The sprung door of a small animal trap turns on this pin.

- The pin lies in three curls of 2.9 mm bore. Measured from the middle, the long one reaches 24.5 mm each side and the short ones run from 28.5 to 35 mm.
- In the two 4 mm gaps, a lever of 2.6 mm wire wraps the pin at a centre-line radius of 2.75 mm, and must turn freely.
- The pin goes in from the side after door and lever are in place, and must then stay for good.
- Beyond the curls, the sheet under the pin turns down at 38 mm from the middle, to 15.3° off upright. That corner's outer radius is 1.5 mm, and its centre is 2.95 mm below the pin's axis.
- Load: up to 40 N, shared by the two lever wraps.
- Wet use; 3,000 a year.

A plain wire with bent ends answers both needs, free turning and no way out. It is 2.5 mm thick, which leaves 0.2 mm all round in the curls and under the lever's wraps.

Strength doesn't decide the size. 20 N in the middle of a 4 mm gap bends the pin with 20 N·mm, and 20 / 1.53 = 13 MPa. So the wire can be soft S235, and that helps, because one end has to be bent on the trap.

The pin is straight for 38 mm each side of the middle. Both ends then turn down 74.7° at a radius of 2.95 mm, concentric with the sheet's corner, and run on for 4 mm along the slope. They clear the corner by 0.2 mm and can't slip back through the curls.

The wire bender makes the first bend; the second follows after threading. The ends have 0.3 mm chamfers to find the bores. Zinc plate keeps off rust.

The part in CadQuery (millimetres):

```python
"""Hinge pin."""

from math import cos, radians, sin
import cadquery as cq

T = 0.5                     # galvanised sheet, plain or pierced
BEND_R = 0.5                # inside radius of bends and hems; tighter would craze the zinc
ROOF_X = 38
SLOPE = 15.3                # walls off upright
PIN_D, PIN_TAIL = 2.5, 4
PLAY = 0.2                          # a side, round the pin
CHAMFER = 0.3                       # both ends of the pin


def sind(angle):
    return sin(radians(angle))


def cosd(angle):
    return cos(radians(angle))


OUT_R = BEND_R + T
PIN_BEND = 90 - SLOPE
PIN_BEND_R = T + PLAY + PIN_D / 2 + OUT_R

# Where the bend runs out into the tail, and the tip of the tail
bend_x = ROOF_X + PIN_BEND_R * sind(PIN_BEND)
bend_z = -PIN_BEND_R * (1 - cosd(PIN_BEND))
tip_x = bend_x + PIN_TAIL * cosd(PIN_BEND)
tip_z = bend_z - PIN_TAIL * sind(PIN_BEND)

# Through the curls and the lever's wraps, both ends turned down along the sheet's slope.
path = (
    cq.Workplane("XZ")
    .moveTo(-tip_x, tip_z)
    .lineTo(-bend_x, bend_z)
    .tangentArcPoint((-ROOF_X, 0), relative=False)
    .lineTo(ROOF_X, 0)
    .tangentArcPoint((bend_x, bend_z), relative=False)
    .lineTo(tip_x, tip_z)
)

end_plane = cq.Plane(
    origin=(-tip_x, 0, tip_z),
    xDir=(0, 1, 0),
    normal=(cosd(PIN_BEND), 0, sind(PIN_BEND)),
)

result = (
    cq.Workplane(end_plane)
    .circle(PIN_D / 2)
    .sweep(path)
    .faces("%PLANE")
    .edges("%CIRCLE")
    .chamfer(CHAMFER)
)
```
